Under a turning fork, a small pulley runs round a large fixed one on a toothed belt. Fingers and dropped labels must be kept out of the small pulley and the belt beside it.

Heights are measured down from the fork base's underside, and distances from the turn axis.

- The small pulley is 202 from the axis and 52.6 over its flanges. It lies from 18 to 36 down, and can shift 3 outward to tension the belt.
- The fixed pulley with its belt has a radius of 121.
- The belt's two runs spread at 28 degrees to the line between the pulleys.
- The guard swings 95 degrees each way with the fork, over a fixed plate whose top is 42 down. With the fork straight ahead, the plate's edge on the pulley's side is an arc of radius 127 about the turn axis.
- It goes on from below after the belt is laid, and must come off for belt changes.
- The fork base can be tapped.
- 500 a year.

There are only 6 mm between the pulley's lower flange and the fixed plate. A 1.5 mm steel floor fits there: it lies 38.5 to 40 down, with 2.5 to the pulley and 2 to the plate. A formed plastic tray would need more thickness for the same stiffness.

The guard is one blank of DC01, cut by laser and bent. Two side walls run parallel to the belt's runs, 41 from the pulley's centre, so they spread with the belt. A third wall closes the outer end, about 10 beyond the pulley at its farthest setting. The floor's inner edge is an arc that stays at least 8 clear of the belt on the fixed pulley.

Both side walls turn outward at the top into flanges 18 wide, which lie against the fork base. Four M4 screws go up through them from below, so the guard comes off without touching pulley or belt. It is powder coated.

Above its lower bend, each side wall runs 7 further out than the bend itself, and its flange goes with it. A wall that ended with the bend would leave an upright slot 9 wide beside the end wall, about 15 from the pulley at its farthest setting, and a finger could reach in. The longer wall narrows the slot to 3, which keeps fingers out.

The part in CadQuery (millimetres):

```python
"""Belt guard, drawn about the turn axis with the small pulley toward -y; the fork base's underside is at z = 212."""

import math
import cadquery as cq

BIG_TEETH = 150
SMALL_TEETH = 30
BELT_PITCH = 5
BIG_R, SMALL_R = (n * BELT_PITCH / math.tau - 0.57 for n in (BIG_TEETH, SMALL_TEETH))
TURN_CENTRES = 202
BELT_GUARD_T, BELT_GUARD_Z, BELT_GUARD_OFF, BELT_GUARD_RUN, BELT_GUARD_SCREWS = 1.5, 172, 41, (-18, 150), (30, 110)  # along the belt, from the small pulley
BELT_GUARD_REACH = 7  # each side wall runs on above its lower bend, to 3 from the end wall, and keeps fingers out
FORK_Z = (212, 222)
SIDES = (-1, 1)
CLEAR = {3: 3.4, 4: 4.5, 5: 5.5, 6: 6.6, 8: 9, 10: 11, 12: 13.5}

BELT_LEAN = math.degrees(math.asin((BIG_R - SMALL_R) / TURN_CENTRES))


def along_belt(s, off, run):
    """A point beside one run of the turn belt, measured from the small pulley."""
    lean = math.radians(BELT_LEAN)
    x = off * math.cos(lean) + run * math.sin(lean)
    y = run * math.cos(lean) - off * math.sin(lean)
    return s * x, y - TURN_CENTRES


BELT_GUARD_HOLES = [along_belt(s, BELT_GUARD_OFF + 10, run) for s in SIDES for run in BELT_GUARD_SCREWS]

t, off, (start, end) = BELT_GUARD_T, BELT_GUARD_OFF, BELT_GUARD_RUN
bottom, top, flat = BELT_GUARD_Z, FORK_Z[0], off - 1.5 * t
(half, tip), mouth = along_belt(1, flat, start), along_belt(1, flat, end)
tip -= 4

floor = (
    cq.Workplane("XY", origin=(0, 0, bottom))
    .moveTo(half - 3, tip)
    .lineTo(half, tip + 4)
    .lineTo(*mouth)
    .threePointArc((0, -BIG_R - 10), (-mouth[0], mouth[1]))
    .lineTo(-half, tip + 4)
    .lineTo(3 - half, tip)
    .close()
    .extrude(t)
)

end_wall = (
    cq.Workplane("YZ")
    .moveTo(tip + 5, bottom)
    .lineTo(tip, bottom)
    .tangentArcPoint((-2 * t, 2 * t))
    .lineTo(tip - 2 * t, top - t / 2)
    .lineTo(tip - t, top - t / 2)
    .lineTo(tip - t, bottom + 2 * t)
    .tangentArcPoint((t, -t))
    .lineTo(tip + 5, bottom + t)
    .close()
    .extrude(half - 3, both=True)
)

# side wall with its lower bend and its flange, drawn along y from the small pulley
wall_start = start + 3 - BELT_GUARD_REACH
side_wall = (
    cq.Workplane("XZ", origin=(0, wall_start, 0))
    .moveTo(flat - 2, bottom)
    .lineTo(flat, bottom)
    .tangentArcPoint((2 * t, 2 * t))
    .lineTo(off + t / 2, top - 2 * t)
    .tangentArcPoint((t, t))
    .lineTo(off + 18, top - t)
    .lineTo(off + 18, top)
    .lineTo(off + 1.5 * t, top)
    .tangentArcPoint((-2 * t, -2 * t))
    .lineTo(off - t / 2, bottom + 2 * t)
    .tangentArcPoint((-t, -t))
    .lineTo(flat - 2, bottom + t)
    .close()
    .extrude(-(end - 3 - wall_start))
)
# only wall and flange, clear of the lower bend, run on toward the end wall
side_wall = side_wall.cut(
    cq.Workplane("XY", origin=(0, wall_start, bottom))
    .box(off + t, BELT_GUARD_REACH, 2 * t + 0.5, centered=False)
)
side_wall = side_wall.rotate((0, 0, 0), (0, 0, 1), -BELT_LEAN).translate((0, -TURN_CENTRES, 0))

holes = (
    cq.Workplane("XY", origin=(0, 0, top - t))
    .pushPoints(BELT_GUARD_HOLES)
    .circle(CLEAR[4] / 2)
    .extrude(t)
)

result = (
    floor.union(end_wall)
    .union(side_wall)
    .union(side_wall.mirror("YZ"))
    .cut(holes)
)
```
